- Carries the bracket of a rotation sensor beside a conveyor's head shaft. The sensor reads a toothed disc across a 2 mm gap, which must not change when the shaft is moved up to 63 mm to tension the belt.
- Datum: the shaft's axis, and the outer face of its sliding bearing housing. x runs toward the discharge, z up.
- Housing: two M6 threads, 12 deep, at x = -26, z = ±26. It moves with the shaft.
- Turning part: the bearing's inner ring, 39.7 in diameter, stands 8 mm out of that face.
- Bracket: a 3 mm sheet foot, x = -110 to -80, z = -51 to 51, held by two M6 x 12 bolts at x = -100, z = ±41, put in from outside.
- Behind: fixed guide bars lie 8.5 mm behind the housing's face.
- Load: sensor and bracket, well under 1 kg, and knocks. Coolant splashes.
- 150 a year.

Fixed to the casing, the sensor would lose its 2 mm gap the first time somebody tensioned the belt. This plate bolts to the bearing housing instead, so sensor, shaft and disc all move together.

- **Shape:** a flat plate, 94 x 102, reaching back from the bearing to the bracket's foot, which it supports over nearly its full area. Being flat, it slides past the guide bars with 8.5 mm between.
- **Recess:** an arc of 23.85 mm radius is cut from the front edge. It leaves 4 mm round the bearing's turning ring.
- **Holes:** two of 6.6 mm take the bolts into the housing. The two for the bracket are tapped M6, since a nut behind the plate would need a second spanner in the 8.5 mm before the guide bars.
- **Thickness:** 6 mm leaves those threads room for six turns. The bolts' tips stand 3 mm out behind and still clear the guide bars by 5.5.

It is laser cut from S235, drilled and tapped, then painted with the threads masked.

The model, in CadQuery:

```python
"""Sensor carrier. It travels with the bearing, so that the sensor keeps its gap.

Here y is the brief's z, up. The plate's back lies on the housing's face at z = 0, and z points outward.
"""

import cadquery as cq

CLEAR_M6 = 6.6
INSERT_RIM = 39.7
CARRIER_X, CARRIER_HALF, CARRIER_T = (-110, -16), 51, 6
CARRIER_SCREWS, ANGLE_SCREWS = [(-26, -26), (-26, 26)], [(-100, -41), (-100, 41)]

carrier = (
    cq.Workplane("XY")
    .box(CARRIER_X[1] - CARRIER_X[0], 2 * CARRIER_HALF, CARRIER_T, centered=(False, True, False))
    .translate((CARRIER_X[0], 0, 0))
    .edges("|Z")
    .fillet(5)
    .faces(">Z")
    .workplane(origin=(0, 0, 0))
    .pushPoints([(0, 0)])
    .hole(INSERT_RIM + 8)
    .pushPoints(CARRIER_SCREWS)
    .hole(CLEAR_M6)
    .pushPoints(ANGLE_SCREWS)
    .hole(6)
)

result = carrier
```
